The rear plate of a robot's elbow has a window through which a belt is tensioned. Design its cover. Coordinates (y, z) are in mm, seen along the forearm axis, which is at (0, 200).

The window is the outline round these circles: (114, 158) radius 12, and radius 8 at (124, 222), (116.2, 242), (88.2, 242), (70.2, 226), (70.2, 174) and (92.2, 151). The plate is 4 mm aluminium and can be tapped. Its own screws, with 7 mm heads, sit at (66, 266), (138, 251), (147.5, 200), (141, 152) and (66, 135). Other fittings keep to y below 45, or below 56 above z = 245.

Two motor cables, 6 and 5 mm, leave through the cover at (114, 158) in a slit rubber grommet made for a 20 mm bore. There is no load beyond knocks, but spatter and dust must stay out. 400 a year.

Only a flat lid is needed, so it is laser-cut from 3 mm steel, tumbled and painted. Steel stands spatter better than plastic would.

The edge follows the window's own outline, 10 mm further out, which makes it about 90 × 127 mm. That leaves an even land for a gasket, and still passes the nearest screw heads by about 2 mm.

Six M4 screws are spaced evenly round the land, centred 5 mm outside the window, so each 4.5 mm hole has 2.75 mm of the land on both sides. The even spacing spreads their squeeze along the gasket.

The 20 mm hole for the grommet sits inside the window's widest corner, so the cables go straight through into the elbow.

The model, in build123d:

```python
"""Belt cover."""

import math
from bisect import bisect
from itertools import accumulate
from build123d import *

def rounds(d, spots=((0, 0),)):
    """Round outlines."""
    return [[(u, v, d / 2)] for u, v in spots]


def grown(circles, by, u=0.0, v=0.0):
    """An outline offset outward, and moved."""
    return [(a + u, b + v, r + by) for a, b, r in circles]


def bends(circles):
    """The arcs of a band laid anticlockwise round circles (u, v, radius), as (u, v, radius, start, sweep); a negative radius is a hollow."""
    normals = [math.atan2(b[1] - a[1], b[0] - a[0]) - math.acos((a[2] - b[2]) / math.dist(a[:2], b[:2])) for a, b in zip(circles, circles[1:] + circles[:1])]
    return [(*c, normals[k - 1], math.copysign((math.copysign(1, c[2]) * (normals[k] - normals[k - 1])) % math.tau, c[2])) for k, c in enumerate(circles)]


def on_arc(arc, share):
    u, v, r, start, sweep = arc
    return u + r * math.cos(start + sweep * share), v + r * math.sin(start + sweep * share)


def along(circles, count, start=0.0):
    """Even spots round an outline."""
    fine = [on_arc(arc, k / 60) for arc in bends(circles) for k in range(61)]
    fine.append(fine[0])
    run = [0, *accumulate(math.dist(a, b) for a, b in zip(fine, fine[1:]))]
    marks = [(bisect(run, s := run[-1] * (k + start) / count) - 1, s) for k in range(count)]
    return [tuple(round(a + (b - a) * (s - run[i]) / (run[i + 1] - run[i]), 1) for a, b in zip(fine[i], fine[i + 1])) for i, s in marks]


CLEAR = {3: 3.4, 4: 4.5, 5: 5.5, 6: 6.6, 8: 9.0, 10: 11.0, 12: 13.5, 16: 18.0}
ELBOW_RISE = 200
J4_MOTOR_Y = 104.2
J4_SLOTS = [(12, 42), (-16, 42), (-12, -49)]
TAIL_GROMMET = (114, 158)
TAIL_GROMMET_D = 20
BELT_WINDOW = [(*TAIL_GROMMET, 12), (124, 222, 8), *((J4_MOTOR_Y + y, ELBOW_RISE + z, 8) for y, z in (*J4_SLOTS[:2], (-34, 26), (-34, -26), J4_SLOTS[2]))]
BELT_COVER, BELT_COVER_THICKNESS, BELT_COVER_SPOTS = grown(BELT_WINDOW, 10), 3, along(grown(BELT_WINDOW, 5), 6, 0.6)


def wrap(circles):
    """The face inside an outline of circles and the tangents between them."""
    if len(circles) == 1:
        return Face(Wire.make_circle(circles[0][2], Plane(origin=circles[0][:2])))
    arcs = bends(circles)
    edges = [(Edge.make_three_point_arc(on_arc(a, 0), on_arc(a, 0.5), on_arc(a, 1)), Edge.make_line(on_arc(a, 1), on_arc(b, 0))) for a, b in zip(arcs, arcs[1:] + arcs[:1])]
    return Face(Wire([edge for pair in edges for edge in pair]))


BELT_COVER_WINDOWS, BELT_GASKET_WINDOWS = ([*rounds(CLEAR[4], BELT_COVER_SPOTS), window] for window in (*rounds(TAIL_GROMMET_D, [TAIL_GROMMET]), BELT_WINDOW))
outline = BELT_COVER
thickness = BELT_COVER_THICKNESS
windows = BELT_COVER_WINDOWS
threads = ()

with BuildPart() as piece:
    with BuildSketch():
        add(wrap(outline))
        add([wrap(circles) for circles in [*windows, *(c for h in threads for c in rounds(h.d, h.spots))]], mode=Mode.SUBTRACT)
    extrude(amount=thickness, dir=(0, 0, 1))

result = piece.part
```
